A chain case on a rice transplanter drives the screw that shuttles the seedling platform. Two supports, one against each side of the case, hold it to a 70 mm square steel beam; design one that serves on either side. From the drive shaft's axis, the beam's rear face lies 94.5 mm ahead, centred at the same height. The shaft is a 17 mm hexagon and passes through. The case's round boss, 76 mm across, has four M6 threads on a 62 mm circle, the first 5° below straight back. The shaft's bearing, 47 mm across, sits flush with the boss's face; its inner ring, 31.3 mm across, turns with the shaft. The screw's thrust loads each support with 2.4 kN, either way along a line 50° above straight ahead, and with 250 N sideways. Mud and water reach it. The yearly need is 400.

Most of the load acts in the plane of the support, so a flat plate standing on edge is the stiffest simple answer. It is laser-cut from 12 mm S235, welded to the beam and painted with it against mud and water.

Upward, the load is 2.4 kN x sin 50° = 1.84 kN. At 94.5 mm from the beam it makes 174 N m. The plate is 62 mm high there. At 6 mm thick it would have a modulus of 3,844 mm³ and see 45 MPa. Sideways, 250 N x 94.5 mm on 372 mm³ would add 64 MPa, still safe in S235 under a steady load. But the thrust reverses with every stroke. Even if the case, screwed to both supports, halves their bending, the stress at the weld would swing by 109 MPa, and a fillet weld stands only about 70 MPa for two million swings. So the plate is 12 mm thick. The case surely halves only the sideways bending, since the screws can slip in their holes under the upward load. At 12 mm the upward load gives 23 MPa, the sideways one 16 MPa and the straight push of 1.54 kN 2 MPa, so the swing is 2 x 23 + 16 + 2 x 2 = 66 MPa; at 10 mm it would still be 82 MPa. The M6 screws are 20 mm long, to keep 8 mm in the case's threads. The height also leaves 4 mm of beam above and below for the weld.

Round the shaft the plate widens to 76 mm, as wide as the boss, so that the case bears on its whole face. A 30 mm hole would clear the hexagon's corners by 5 mm, but it would overlap the bearing's turning inner ring by 0.7 mm all round, and the plate would rub on it. So the hole is 36 mm; that clears the inner ring by over 2 mm, and the plate still covers the outer one. Four 6.6 mm holes match the case's threads. Being flat, with through holes, the same piece fits both sides.

The part in CadQuery (millimetres):

```python
"""Support of the chain case, laid flat. The origin is on the drive shaft's axis; x points back, away from the beam, and y points up on both sides of the case."""

import math
import cadquery as cq


def sin(a):
    return math.sin(math.radians(a))


def cos(a):
    return math.cos(math.radians(a))


def polar(r, a, centre=(0, 0)):
    return centre[0] + r * cos(a), centre[1] + r * sin(a)


CLEAR = {3: 3.4, 4: 4.5, 5: 5.5, 6: 6.6, 8: 9, 10: 11, 16: 17}
ROTOR_AXIS, CASE_RISE, CHAIN_CENTRES = (2335, 1005), 14, 335.5
CROSS_AXIS = polar(-CHAIN_CENTRES, CASE_RISE, ROTOR_AXIS)
BEAM_Y = 1880
BEAM = 70
SLOPE = 50

rise = -SLOPE

reach = CROSS_AXIS[0] - BEAM_Y - BEAM / 2

result = (
    cq.Workplane("XY")
    .polyline([(-reach, -31), (-30, -31), (-20, -38), (38, -38), (38, 38), (-20, 38), (-30, 31), (-reach, 31)])
    .close()
    .extrude(12)
    .edges("|Z").edges("not <X").fillet(12)
    .edges("|Z").edges("<X").fillet(1)
    .faces(">Z").workplane(origin=(0, 0, 0))
    .polarArray(62 / 2, 45 + rise, 360, 4)
    .hole(CLEAR[6])
    .faces(">Z").workplane(origin=(0, 0, 0))
    .hole(36)
)
```
